Keeps a 1.35 kg battery in its pocket when the robot is knocked or turned over.

- Datum: centre of the battery's underside; x along its length, z up, in mm.
- Battery: 134 long, 67 wide, 61 high. Its terminals stand on top at x ±25, 22 from the long centre line. 
- Fixing points: two screw bosses at x ±80 on the centre line, tops at z 10.6, for 2.9 mm screws.
- Pocket ribs reach x ±70 and z 8.6.
- Two foam pads, 24 × 20 and 2 thick, lie on the battery at x ±54, to be squeezed to 1.4.
- Load: 66 N upward, five times the battery's weight.
- Dry indoor use; 2,000 a year.

Galvanised sheet, 1.5 mm thick, is cut by laser and bent four times into a hat. It needs no die and no later plating.

The strap is 20 mm wide and runs along the centre line. The terminals, 22 mm to one side, stay clear of it. The legs stand 71 mm from the middle, just outside the pocket's ribs, and the feet lie on the bosses. The holes are 3.6 mm for 2.9 mm screws, which covers the scatter of the bends.

The top runs 1.4 mm above the battery, so the pads are squeezed by 0.6 mm and the battery can't rattle. With 66 N shared by the two pads, each pushes 17 mm from its leg. That gives 33 × 17 / 7.5 mm³ = 75 MPa, about half of what this steel bears before it yields.

CAD program (build123d, mm):

```python
"""Battery strap. Z = 0 lies 16.4 mm below the battery's underside."""

from build123d import *

WALL = 3
FLOOR = 14
INSIDE_Z = FLOOR + WALL
BATTERY = (134, 67, 61)
BATTERY_Z = INSIDE_Z - 0.6
STRAP_W = 20
STRAP_T = 1.5
STRAP_HALF = 71
STRAP_Z = 27
STRAP_HOLE_X = 80
STRAP_HOLE = 3.6
STRAP_END = 86
PAD = (24, 20, 2)
PAD_SQUEEZE = 0.6
STRAP_TOP = BATTERY_Z + BATTERY[2] + PAD[2] - PAD_SQUEEZE


def outline(corners, inset=0.0, plane=Plane.XY):
    """A counter-clockwise polygon of (u, v, corner radius), drawn smaller by inset."""
    moved = []
    for before, here, after in zip(corners[-1:] + corners[:-1], corners, corners[1:] + corners[:1]):
        a, b = (Vector(*here[:2]) - Vector(*before[:2])).normalized(), (Vector(*after[:2]) - Vector(*here[:2])).normalized()
        inward = Vector(-a.Y - b.Y, a.X + b.X) / (1 + a.dot(b))
        convex = 1 if a.cross(b).Z > 0 else -1
        moved.append((Vector(*here[:2]) + inward * inset, max(here[2] - convex * inset, 0.3) if here[2] else 0))
    with BuildSketch(plane) as sketch:
        Polygon(*[at for at, _ in moved], align=None)
        for at, radius in moved:
            if radius:
                fillet(sketch.vertices().sort_by_distance(at)[0], radius)
    return sketch.sketch


UP = (Align.CENTER, Align.CENTER, Align.MIN)


def strip(path, thickness, radius, plane):
    """Section of a bent strip: path is one face, the metal lies to the left of it, radius is inside each bend."""
    ways = [(Vector(*b) - Vector(*a)).normalized() for a, b in zip(path, path[1:])]
    near, far = [], []
    for k, at in enumerate(path):
        a, b = ways[max(k - 1, 0)], ways[min(k, len(ways) - 1)]
        across = Vector(*at) + Vector(-a.Y - b.Y, a.X + b.X) / (1 + a.dot(b)) * thickness
        bent, left = 0 < k < len(ways), a.cross(b).Z > 0
        near.append((*at, bent * (radius + thickness * left)))
        far.append((across.X, across.Y, bent * (radius + thickness * (not left))))
    return outline(near + far[::-1], plane=plane)


STRAP_PATH = [(-STRAP_END, STRAP_Z), (-STRAP_HALF, STRAP_Z), (-STRAP_HALF, STRAP_TOP), (STRAP_HALF, STRAP_TOP), (STRAP_HALF, STRAP_Z), (STRAP_END, STRAP_Z)]

with BuildPart() as strap:
    extrude(strip(STRAP_PATH, STRAP_T, STRAP_T, Plane.XZ), STRAP_W / 2, both=True)
    with Locations((STRAP_HOLE_X, 0, STRAP_Z), (-STRAP_HOLE_X, 0, STRAP_Z)):
        Cylinder(STRAP_HOLE / 2, STRAP_T, align=UP, mode=Mode.SUBTRACT)

result = strap.part
```
